Design the housing for the buffer that keeps a robot's track tight.

- Inside, from the closed end outward: a rubber buffer, 50 mm outside and 17 mm bore, 50 mm long when free, and 46 mm long when fitted and pressing with 2.7 kN; then a plastic piston of 65.7 mm diameter that slides 12 mm. The piston's skirt reaches back round the buffer, and lands on the floor at the end of the stroke.
- The open end takes a plastic cap with a spigot of 65.9 mm diameter, 20 mm long. It has four M6 threads in its side, 10 mm from the rim. The rim stands 90 mm from the buffer's seat.
- Behind the closed end, two 6 mm steel plates of the swing arm carry the thrust. They stand 37 mm apart, evenly about the axis.
- The track's lugs pass about 80 mm from the axis at the open end.
- Mud and water get past the cap. The axis lies at 44° to the ground with the closed end down, and the two plates stand upright.
- 60 a year.

The thrust goes from the buffer through the closed end into two steel plates. A weldable steel cup does that most directly, so the can is turned from S355 bar and welded to the arm.

- The 66 mm bore guides the piston with 0.3 mm of play and takes the cap's spigot with 0.1.
- The outside is 80 mm, which leaves a 7 mm wall and stays well clear of the lugs.
- The floor is 10 mm thick, since it spans the 37 mm between the plates under 2.7 kN, and under far more at the end of the stroke. There the buffer is squeezed by 16 mm instead of 4, which takes about 11 kN, or more as rubber stiffens. Even 20 kN would bend the floor at only about 170 MPa, with both drain holes taken off its width, and the steel yields above 300.
- A 20 mm hole in the middle of the floor drains the buffer's bore. It opens between the plates, so the arm doesn't block it. The buffer is pressed down round it, though, and seals it off, so with this hole alone, water outside the buffer wouldn't drain at all. A second hole lets that water out: 7 mm through the floor, 29 mm from the axis, which just fits between buffer and bore, where 8 mm would touch the bore's wall. It lies between the plates and in line with one of the screw holes, and the can is welded to the arm with this hole on the low side. The buffer still sits on a ring from 20 to 50 mm, at 1.6 MPa.
- Four 6.6 mm holes, 10 mm below the rim, take the cap's screws from the side, where a key reaches them.

The part in FreeCAD (millimetres):

```python
"""Spring can. z = 0 is the outer face of the closed end; the buffer's seat is at z = 10, and the open end at z = 100."""

import math
import FreeCAD as App
import Part
from FreeCAD import Vector

CAN_D = 80
CAN_BORE = 66
CAN_L = 100
CAN_FLOOR = 10
CLEARANCE = {3: 3.4, 4: 4.5, 5: 5.5, 6: 6.6, 8: 9, 10: 11, 12: 13}
Z = Vector(0, 0, 1)


def bolt_circle(d, count, start=0):
    turns = [math.radians(start + k * 360 / count) for k in range(count)]
    return [(d / 2 * math.cos(a), d / 2 * math.sin(a)) for a in turns]


def half_section(*corners):
    """The face of a turned piece through corners (diameter, z) or (diameter, z, chamfer)."""
    points, drawn = [Vector(corner[0] / 2, 0, corner[1]) for corner in corners], []
    for k, (point, corner) in enumerate(zip(points, corners)):
        neighbours = points[k - 1], points[(k + 1) % len(points)]
        drawn += [point + (other - point).normalize() * corner[2] for other in neighbours] if len(corner) > 2 else [point]
    return Part.Face(Part.makePolygon(drawn + drawn[:1]))


def drill(shape, d, depth, mouths, face=Z):
    """Holes into the face that looks this way."""
    return shape.cut([Part.makeCylinder(d / 2, depth, Vector(*mouth), face * -1) for mouth in mouths])


def radial(d, z, count, start=0):
    """Mouth and outward way of holes spaced round a barrel."""
    return [(Vector(x, y, z), Vector(x, y, 0).normalize()) for x, y in bolt_circle(d, count, start)]


can = half_section((0, 0), (CAN_D, 0, 2), (CAN_D, CAN_L, 0.5), (CAN_BORE, CAN_L, 0.5), (CAN_BORE, CAN_FLOOR), (0, CAN_FLOOR)).revolve(Vector(0, 0, 0), Z, 360)
can = drill(can, 20, CAN_FLOOR, [(0, 0, CAN_FLOOR)])  # drains the buffer's bore
can = drill(can, 7, CAN_FLOOR, [(-29, 0, CAN_FLOOR)])  # drains the room round the buffer; -x is the low side on the arm
for mouth, face in radial(CAN_D, CAN_L - 10, 4):
    can = drill(can, CLEARANCE[6], 8, [mouth], face)

result = can
Part.show(result)
```
